- Closes the front of a U-shaped steel bracket that holds a spring and faces the public; staff must still see a jam inside.
- Datum, mm: bracket's middle plane; y from the hinge end, z from the bracket's underside.
- Walls 23 apart inside, 2 thick, joined to the floor by bends of 1.6 inside radius. Their front edges follow an outward-bulging arc of 60 radius from (6.5, 3.5) to (40.5, 41). Stay inside it.
- Each wall has an 8.4 × 2.2 slot, centred at (23.2, 19.8), its length rising at 50°.
- Possible supports: two lugs, x ±8.5 to ±12.5, front top edge at (37.4, 24); and a rivet dome, 8.8 across, top at (14, 5).
- The spring's coil has a 5.1 radius round (44.5, 35).
- Must take a 50 N thumb push without falling in.
- Fitted from the front, no tools.
- 100,000 a year.

Being able to see in rules out sheet metal, so the cover is injection moulded in dark-tinted polycarbonate, which is also tough enough to snap in.

It is a curved shell, 1.5 mm thick and 45 mm long, set at 50° like the slots. Its outer face lies 0.4 mm inside the walls' edges. At 22.6 mm wide it has 0.2 mm of play on each side. An arm in the middle of each side carries a barb that reaches 0.6 mm into the wall's slot.

The barbs stop the cover coming out, but nothing there stops a thumb pushing it further in. So three posts stand on its inside, two over the lugs and one over the rivet dome. They end 0.2 mm short of them, so tolerances don't keep the barbs from catching.

The barbs' catching faces lie in the mould's parting plane, so the tool needs no slides. Sides and posts are drafted along the pull.

CAD program (CadQuery, mm):

```python
"""Cover. Its origin lies at y = 22.5, z = 20.4 in the bracket; x runs across, y up the 50° slope, z out through the front."""

import math
import cadquery as cq

MARGIN = 12
STOP_Y = 44
PUNCH_Y = STOP_Y + MARGIN
FRONT_RIVET_Y = 14
RIVET_D = 4
FRONT_RIVET_D = 5
RIVET_HEADS = {RIVET_D: (7, 2.4), FRONT_RIVET_D: (8.8, 3)}  # across, high
BRACKET_T = 2
BRACKET_W = 27
BRACKET_BEND_R = 1.6
BRACKET_FRONT = 6.5
FRONT_TOP = (40.5, 41)
FRONT_FOOT_H = 3.5
FRONT_R = 60
LUG_W = 4
LUG_H = 22
BRACKET_IN = BRACKET_W / 2 - BRACKET_T
PIVOT_AHEAD = 11.5
PIVOT_Y = PUNCH_Y - PIVOT_AHEAD
WIRE_D = 2.1
COIL_BORE = 6
COIL_R = (COIL_BORE + WIRE_D) / 2
LUG_Y = PIVOT_Y - COIL_R - WIRE_D / 2 - BRACKET_T / 2
COVER_W, COVER_L = 2 * BRACKET_IN - 0.4, 43
COVER_T, COVER_SLOPE, COVER_DRAFT, ARM_T, ARM_L = 1.5, 50, 1, 1.2, 8
BARB = 0.8
BARB_LAND = 1
BARB_H = 2.4
FRONT_FOOT = cq.Vector(BRACKET_FRONT, FRONT_FOOT_H)
FRONT_CHORD = cq.Vector(*FRONT_TOP) - FRONT_FOOT
FRONT_CENTRE = (
    FRONT_FOOT
    + FRONT_CHORD * 0.5
    + cq.Vector(FRONT_CHORD.y, -FRONT_CHORD.x).normalized() * (FRONT_R**2 - FRONT_CHORD.Length**2 / 4) ** 0.5
)
COVER_R = FRONT_R - 0.4 - COVER_T
COVER_RISE = COVER_R - (COVER_R**2 - COVER_L**2 / 4) ** 0.5
SLOPE = math.radians(COVER_SLOPE)
ALONG = cq.Vector(math.cos(SLOPE), math.sin(SLOPE))
UP = cq.Vector(-math.sin(SLOPE), math.cos(SLOPE))
COVER_AT = FRONT_CENTRE + UP * (COVER_R - COVER_RISE)
POST_X, POST_W, POST_T, POST_R, POST_DRAFT, POST_PLAY = 10, 3, 1.1, 0.4, 0.5, 0.2  # posts seat the cover on the spring lugs and the front rivet
SIDES = (-1, 1)


def cover_height(radius, y):
    """Height of an arc about the cover's axis, at y along the cover."""
    return COVER_RISE - COVER_R + (radius**2 - y**2) ** 0.5


def cover_posts():
    """Each post's place across the cover, the seat under it (along the cover, height), and its section."""
    across, high = RIVET_HEADS[FRONT_RIVET_D]
    dome = (across**2 / 4 + high**2) / (2 * high)
    lug = cq.Vector(LUG_Y - BRACKET_T / 2, LUG_H + LUG_W / 2) - COVER_AT
    rivet = cq.Vector(FRONT_RIVET_Y, BRACKET_T + high - dome) - COVER_AT
    lug_seat = (lug.dot(ALONG), lug.dot(UP))
    rivet_seat = (rivet.dot(ALONG), rivet.dot(UP) + dome)
    return [*[(side * POST_X, lug_seat, (POST_T, POST_W)) for side in SIDES], (0, rivet_seat, (POST_W, POST_T))]


edge, root = COVER_W / 2, COVER_RISE + 0.5

plan = cq.Sketch().rect(COVER_W, COVER_L + 2).vertices("<Y").chamfer(BRACKET_BEND_R)
arch = (
    cq.Workplane("YZ", origin=(0, 0, COVER_RISE - COVER_R))
    .circle(COVER_R + COVER_T)
    .circle(COVER_R)
    .extrude(COVER_W, both=True)
)
cover = cq.Workplane("XY").placeSketch(plan).extrude(2 * COVER_RISE, taper=COVER_DRAFT).intersect(arch)

# barbed arms
arm = (
    cq.Workplane("XZ")
    .polyline([
        (edge - root * math.tan(math.radians(COVER_DRAFT)), root),
        (edge - ARM_T - 0.15, root),
        (edge - ARM_T, -BARB_H),
        (edge - 0.1, -BARB_H),
        (edge + BARB, -BARB_LAND),
        (edge + BARB, 0),
        (edge, 0),
    ])
    .close()
    .extrude(ARM_L / 2, both=True)
)
cover = cover.union(arm).union(arm.mirror("YZ"))

for x, (y, seat), size in cover_posts():
    foot, top = seat + POST_PLAY, cover_height(COVER_R + COVER_T / 2, y)
    section = cq.Sketch().rect(*size).vertices().fillet(POST_R)
    post = cq.Workplane("XY", origin=(x, y, foot)).placeSketch(section).extrude(top - foot, taper=-POST_DRAFT)
    # the post's root, on the side towards the middle of the cover
    root_y = y - math.copysign(size[1] / 2, y)
    root_at = (x, root_y, cover_height(COVER_R, root_y))
    cover = cover.union(post).edges(cq.selectors.NearestToPointSelector(root_at)).fillet(POST_R)

result = cover
```
